Background: a robot's elbow housing swings between the two cheeks of the upper arm. A flat opening in its back gives access to a motor and to cable plugs, and has to be closed against coolant (IP65).

Interfaces, from the middle of the flat, which lies 66 mm from the elbow pivot; x in the plane of swing, y along the pivot:
- Opening 84 × 84 mm, corner radius 24, centred at x = 10.
- Four M3 threads, 6 mm deep, at (±30, ±52).
- The housing is 120 mm wide. The cheeks pass 62.5 mm each side of the middle.
- Stops in the arm allow nothing farther than 100 mm from the pivot.
- Plugs and hose joints fill the opening and bulge out of it, so inside height is wanted.
- The outside continues the housing's rounded form.

It comes off whenever the harness is parted. Yearly need: 400.

Inside height is what the plugs need, and the swing limits it. The cap therefore takes the full rounded form of the housing, about 30 mm high at its crown, and stays inside the 100 mm radius.

Such a bowl with bosses is sand cast in A356, then faced, rebated and drilled. It is 120 mm wide at the seat and draws in slightly with draft, which keeps at least 2.5 mm to each cheek.

At the seat the hollow has the shape of the opening, 84 mm square with 24 mm corners, so no edge catches a plug. The roof is 5 mm, measured square to the seat. The hollow's walls are up to about 21 mm high and would tear the sand if they stood straight, so they narrow toward the roof with a slope of 0.02, which takes about 0.4 mm a side there.

The four M3 screws clamp 5 mm and sit at the bottom of 7 mm recesses. At x = −30 the rounded form falls away and leaves the recesses open at the side, so the heads there stand over 2 mm out of the skin. They end 54.75 mm from the middle, which still leaves 7.75 mm to the cheeks. They lie outside the sealing line: the rebate, 1.3 mm deep for 2 mm foam, ends 47.5 mm from the middle and the screws are at 52.

CAD program (CadQuery, mm):

```python
"""Elbow cap."""

import math
import cadquery as cq

DRAFT = 0.02  # slope of cast walls from the parting
FOAM_W = 5.5
REBATE = 1.3
CLEARANCE = 3.4
COVER_GRIP = 5
NECK = 104.5
ELBOW_ROWS = [(-88, -2, 26, 16, 2.2), (-85, -17, 42, 36, 2.6), (-76, -36, 59, 56, (3.8, 3.4)), (-55, -58, 75, 66, (6, 3.8)), (-27, -72, 86, 67, (8, 3.8)),
              (0, -77, 93, 67, (9, 3.6)), (25, -74, 97, 67, (9, 3.2)), (48, -63, 99, 66, (7, 2.7)), (68, -45, 100, 63, (4.4, 2.3)),
              (86, -27, 100, 60, (2.5, 2.1)), (NECK, -19, 99, 59, 2)]
CAP_SLANT, CAP_SEAT, CAP_WINDOW, CAP_SCREWS = 150, 66, (84, 84, 24), (60, 104)
FORK_HALF = 60


def sin(angle):
    return math.sin(math.radians(angle))


def cos(angle):
    return math.cos(math.radians(angle))


CAP_FACE = cq.Plane((CAP_SEAT * cos(CAP_SLANT), CAP_SEAT * sin(CAP_SLANT), 0), (sin(CAP_SLANT), -cos(CAP_SLANT), 0), (cos(CAP_SLANT), sin(CAP_SLANT), 0))
CAP_MIDDLE = 10


def oblong(w, h, r, x=0, z=0):
    return cq.Sketch().rect(w, h).vertices().fillet(r).moved(cq.Location((x, 0, z)))


def spline(poles):
    """A uniform cubic spline with these poles, drawn through its knots."""
    p = poles
    inner = [(p[k] + p[k + 1] * 4 + p[k + 2]) / 6 for k in range(2, len(p) - 4)]
    second = (p[1] * 3 + p[2] * 7 + p[3] * 2) / 12
    last_but_one = (p[-2] * 3 + p[-3] * 7 + p[-4] * 2) / 12
    points = [p[0], second, *inner, last_but_one, p[-1]]
    return cq.Edge.makeSpline(
        points,
        tangents=[(p[1] - p[0]) * 3, (p[-1] - p[-2]) * 3],
        parameters=[float(k) for k in range(len(points))],
        scale=False,
    )


def girth(x, y0, y1, half, fullness):
    """The section of a link at x: a superellipse from y0 to y1, half wide to each side of the parting plane."""
    steps, powers = 12, fullness if isinstance(fullness, tuple) else (fullness, fullness)
    swell, lead = 3 / (2 + cos(180 / steps)), math.pi / steps / 3
    circle = [(1, 0), (1, lead), *((swell * round(cos(180 * k / steps), 12), swell * sin(180 * k / steps)) for k in range(1, steps)), (-1, lead), (-1, 0)]
    poles = []
    for c, s in circle:
        power = 2 / powers[c > 0] if c else sum(1 / n for n in powers)
        rise = s ** power
        poles.append(((y0 + y1) / 2 + math.copysign(abs(c) ** power, c) * ((y1 - y0) / 2 - DRAFT * half * rise), half * rise))
    return cq.Wire.assembleEdges([spline([cq.Vector(x, y, z * side) for y, z in poles[::side]]) for side in (1, -1)])


# the elbow, seen from the face of the cap
elbow = cq.Solid.makeLoft([girth(*row) for row in ELBOW_ROWS]).moved(cq.Location(CAP_FACE).inverse)

cap_sides = (
    cq.Workplane("YZ")
    .polyline([(-FORK_HALF, 0), (FORK_HALF, 0), (FORK_HALF - 40 * DRAFT, 40), (-FORK_HALF + 40 * DRAFT, 40)])
    .close()
    .extrude(150, both=True)
)

length, width, r = CAP_WINDOW
room_sides = (
    cq.Workplane("XY")
    .placeSketch(*(oblong(length - 2 * DRAFT * z, width - 2 * DRAFT * z, r - DRAFT * z, CAP_MIDDLE, z) for z in (-3, 40)))
    .loft(ruled=True)
)
room = cq.Workplane(obj=elbow.moved(cq.Location((0, 0, -5)))).intersect(room_sides)

# the rebate round the cover's oblong mouth
rebate = (
    cq.Workplane("XY")
    .placeSketch(oblong(length + 2 * FOAM_W, width + 2 * FOAM_W, r + FOAM_W, CAP_MIDDLE, -1))
    .extrude(REBATE + 1)
)

# screw holes, with recesses for the heads
holes = cq.Workplane("XY", origin=(0, 0, -0.5)).rarray(*CAP_SCREWS, 2, 2).circle(CLEARANCE / 2).extrude(COVER_GRIP + 0.5)
recesses = cq.Workplane("XY", origin=(0, 0, COVER_GRIP)).rarray(*CAP_SCREWS, 2, 2).circle(7 / 2).extrude(26 - COVER_GRIP)

result = (
    cq.Workplane(obj=elbow)
    .intersect(cap_sides)
    .cut(room)
    .cut(rebate)
    .cut(recesses)
    .cut(holes)
)
```
